What touches the circuit in this wafer prober is a separate point on the nose of a small leaf spring. Eight of them meet under a microscope that looks straight down.

- Spring nose: a folded leaf, 3.4 mm high outside and 2.6 mm wide, with its arms running level to the rear.
- The point must lie 5 mm ahead of the nose and 2.3 mm below the spring's lower face. Nothing else may touch the wafer.
- The operator must see the point from above.
- The points stand on a circle of 1 mm radius, with neighbours at least 36° apart.
- Contact force: 20 to 100 mN, repeated at every touchdown.
- It carries test signals under 50 V and 0.1 A, so the contact surface must not tarnish.
- Room air, 18 to 28 °C. Yearly need: 320.

The closest points are only 2 x 1 x sin 18° = 0.62 mm apart, so each one is a blade of 0.2 mm sheet standing on edge. On edge it is also stiff in the direction of the contact force, and the bending is left to the spring.

Beryllium copper conducts well and is hard enough to keep a point. Its dust and fume cause lasting lung disease when breathed in, so it must be cut under extraction and ground wet. The outline is laser-cut. The last 1.1 mm is then ground at 10° across the thickness, which brings the end to a true point, and 1 µm of gold keeps it from tarnishing.

The back is a notch 3.4 mm high and 2 mm deep that slips over the spring's nose, so the blade locates itself for soldering.

From the point, the lower edge rises at 11°, so only the point meets the wafer. The upper edge slopes back at about 59° and leaves the point in plain view from above.

CAD program (FreeCAD, mm):

```python
"""Probe blade. x runs outward from the middle of the circle of points, y up and z across the sheet.

The spring's nose is at x = 6 and its lower face at y = -9.5.
"""

import FreeCAD as App
import Part
from FreeCAD import Vector

COLLAR_H = 10.5
COLLAR_Z = 103.5
CHUCK_H = 11
CHUCK_Z = COLLAR_Z + COLLAR_H
CHUCK_TOP = CHUCK_Z + CHUCK_H
WAFER_T = 0.28
RING_Z = 137
BODY_T = 3.9
FLEX_T = 0.8
FLEX_DROP = 1.6
TONGUE_T = 3
TONGUE_Z = -BODY_T - FLEX_DROP - FLEX_T - TONGUE_T
LEAF_X = (6, 32.8)
LEAF_T = 0.2
TIP_R, OVERTRAVEL, BLADE_T, POINT_ANGLE = 1, 0.05, 0.2, 10  # the leaves bend by the overtravel; they are drawn straight, with the tips that far into the wafer

low, high, fold = TONGUE_Z - LEAF_T, TONGUE_Z + TONGUE_T + LEAF_T, LEAF_X[0]
tip = Vector(TIP_R, CHUCK_TOP + WAFER_T - OVERTRAVEL - RING_Z, 0)
profile = Part.makePolygon([
    tip,
    Vector(fold + 2, low - 0.9, 0),
    Vector(fold + 2, low, 0),
    Vector(fold, low, 0),
    Vector(fold, high, 0),
    Vector(fold + 2, high, 0),
    Vector(fold + 2, high + 0.9, 0),
    Vector(fold - 1, high + 0.9, 0),
    tip,
])
blade = Part.Face(profile).extrude(Vector(0, 0, BLADE_T))

# the ground point
ground = Part.makeBox(4, 10, 1, Vector(-1, tip.y - 1, 0))
ground = ground.rotated(Vector(0, 0, 0), Vector(0, 1, 0), -POINT_ANGLE)
ground = ground.translated(Vector(TIP_R, 0, 0))
blade = blade.cut(ground)

result = blade
Part.show(result)
```
